A motor's speed controller has to ride on a round drone arm, and this part is the seat between them. Take x from the rotor's axis toward the body, and heights from the arm's axis.

The arm is a 45 mm tube. A window in its top, 40 x 26 mm at x = 168, lets a 28 x 19 mm cable plug up into the controller. The controller's lid has a flat underside at height 27, from x = 103 to 198, 48 mm wide. Its ears have screw holes at x = 118 and 172, 29 mm to each side. The screws run down past the tube into two bands beneath it, whose tops are at height 13.4.

A hood over the motor leads stands at the same height 27, from x = 62 to 102.6, and needs a floor. The motor's clamp begins at x = 52.

The controller weighs 130 g without its lid and shakes at up to 56 Hz. Rain, sun, some heat. We need 360 a year.

One face must fit a cylinder and the other a flat lid, and everything can be formed by a straight pull. With 360 a year that suits a simple mould, in glass-filled nylon (PA6-GF30), which stays stiff when warm.

The saddle runs from x = 52.5 to 198, so it also closes the lead hood from below and stops half a millimetre short of the motor's clamp. It spans heights 14 to 27, and the 0.6 mm left above the bands lets the screws pull tight on the tube.

A solid block would sink and warp, so it is hollow from below with 2.5 mm walls and roof. Three cross ribs and the end walls are cut to the tube's curve and carry the load. Two of the ribs stand either side of the cable opening, which repeats the tube's window.

Four ears take the screws through 3.2 mm holes, opened to 6 mm from below to take out bulk. That leaves walls of about 1.3 mm at the tip, 2.3 mm at the sides and 4.5 mm toward the hollow, where the part may still sink a little. Walls and ribs have 1° of draft.

CAD program (build123d, mm):

```python
"""Controller saddle. Here x runs outward along the arm, so the brief's x is negative; z is the height from the arm's axis."""

import math
from functools import cache
from build123d import *

TUBE_D = 45
TUBE_WINDOW = (-168, 40, 26)  # middle, length and width of the cable window
MOUNT_X = (-52, 48)
ESC_X = (-198, -103)
ESC_W = 48
ESC_Z = (27, 53)
STRAP_X = (-172, -118)
STRAP_Y = 29
SADDLE_Z = 14
DRAFT = 1
X, Y, Z = Vector(1, 0, 0), Vector(0, 1, 0), Vector(0, 0, 1)
SIDES = (1, -1)
ADD = Mode.ADD
CUT = Mode.SUBTRACT


def point(frame, *xyz):
    return (frame * Pos(*xyz)).position


def way(frame, direction):
    return point(frame, *direction) - frame.position


def facing(at, axis, across=None):
    """A place whose z points along axis."""
    return Location(Plane(origin=at, z_dir=axis, x_dir=across) if across else Plane(origin=at, z_dir=axis))


def outline(corners):
    """A closed wire through corners (x, y) or (x, y, radius)."""
    spots = [Vector(*c[:2]) for c in corners]
    runs = []
    for k, corner in enumerate(corners):
        here = spots[k]
        back, on = (spots[k - 1] - here).normalized(), (spots[(k + 1) % len(spots)] - here).normalized()
        radius, half = corner[2] if len(corner) > 2 else 0, math.radians(back.get_angle(on)) / 2
        reach = radius / math.tan(half) if radius else 0
        runs.append((here + back * reach, here + (back + on).normalized() * (radius / math.sin(half) - radius) if radius else None, here + on * reach))
    edges = []
    for (start, middle, end), after in zip(runs, runs[1:] + runs[:1]):
        if middle is not None:
            edges.append(Edge.make_three_point_arc(start, middle, end))
        if (after[0] - end).length > 1e-6:
            edges.append(Edge.make_line(end, after[0]))
    return Wire(edges)


def rect(x0, x1, y0, y1, radius=0):
    return [(x0, y0, radius), (x1, y0, radius), (x1, y1, radius), (x0, y1, radius)]


def centred(length, width, radius=0, at=(0, 0)):
    return rect(at[0] - length / 2, at[0] + length / 2, at[1] - width / 2, at[1] + width / 2, radius)


ACROSS = {"Z": Plane.XY, "X": Plane.YZ, "Y": Plane.XZ}  # sketches in (x, y), (y, z) and (x, z)


def prism(corners, start, end, axis="Z", mode=ADD, at=Location(), draft=0):
    """Extrudes an outline, or a face, along an axis from start to end; with draft it narrows on the way."""
    along = {"X": X, "Y": Y, "Z": Z}[axis]
    face = corners if isinstance(corners, Face) else Face(outline(corners))
    if draft and face.normal_at().Z < 0:
        face = Face(outline(corners[::-1]))
    extrude(face.moved(at * Pos(along * start) * Location(ACROSS[axis])), end - start, dir=way(at, along), taper=draft, mode=mode)


def rod(d, start, along, length, mode=ADD):
    with Locations(facing(start, along)):
        Cylinder(d / 2, length, align=(Align.CENTER, Align.CENTER, Align.MIN), mode=mode)


def cored(d, spots, along, depth):
    """Holes that taper pins leave in a moulding: d across at their ends, wider toward their mouths."""
    with Locations(*[facing(spot, along) for spot in spots]):
        Cone(d / 2 + depth * math.tan(math.radians(0.6)), d / 2, depth, align=(Align.CENTER, Align.CENTER, Align.MIN), mode=CUT)


def at_height(spots, z):
    return [(*spot[:2], z) for spot in spots]


STRAP_SCREWS = [(x, side * STRAP_Y) for x in STRAP_X for side in SIDES]


def eared_outline(x0, x1):
    """The controller's plan, with an ear for each strap screw."""
    half, tip = ESC_W / 2, STRAP_Y + 4.5
    side = [c for x in STRAP_X for c in ((x - 5.5, -half, 4.2), (x - 5.5, -tip, 5), (x + 5.5, -tip, 5), (x + 5.5, -half, 4.2))]
    side = [(x0, -half, 5), *side, (x1, -half, 2)]
    return side + [(x, -y, r) for x, y, r in reversed(side)]


SADDLE_WALL = 2.5
SADDLE_END = MOUNT_X[0] - 0.5


@cache
def saddle_room():
    """All that the core of the saddle's mould leaves hollow."""
    half, roof = ESC_W / 2 - SADDLE_WALL, ESC_Z[0] - SADDLE_WALL
    ribs = [ESC_X[0] + SADDLE_WALL / 2, TUBE_WINDOW[0] - TUBE_WINDOW[1] / 2 - 2, TUBE_WINDOW[0] + TUBE_WINDOW[1] / 2 + 2, STRAP_X[1], SADDLE_END - SADDLE_WALL / 2]
    with BuildPart() as room:
        rod(TUBE_D, (ESC_X[0] - 20, 0, 0), X, 190)
        for a, b in zip(ribs, ribs[1:]):
            prism(rect(a + SADDLE_WALL / 2, b - SADDLE_WALL / 2, -half, half, 1.5), SADDLE_Z - 1, roof, draft=DRAFT)
        prism(centred(*TUBE_WINDOW[1:], 10, (TUBE_WINDOW[0], 0)), roof - 1, ESC_Z[0])
    return room.part


@cache
def make_controller_saddle():
    """Carries the controller on the tube."""
    with BuildPart() as saddle:
        prism(eared_outline(ESC_X[0], SADDLE_END), SADDLE_Z, ESC_Z[0], draft=DRAFT)
        add(saddle_room(), mode=CUT)
        cored(3.2, at_height(STRAP_SCREWS, SADDLE_Z), Z, ESC_Z[0] - SADDLE_Z)
        cored(6, at_height(STRAP_SCREWS, SADDLE_Z), Z, ESC_Z[0] - SADDLE_Z - SADDLE_WALL)
    return saddle.part


result = make_controller_saddle()
```
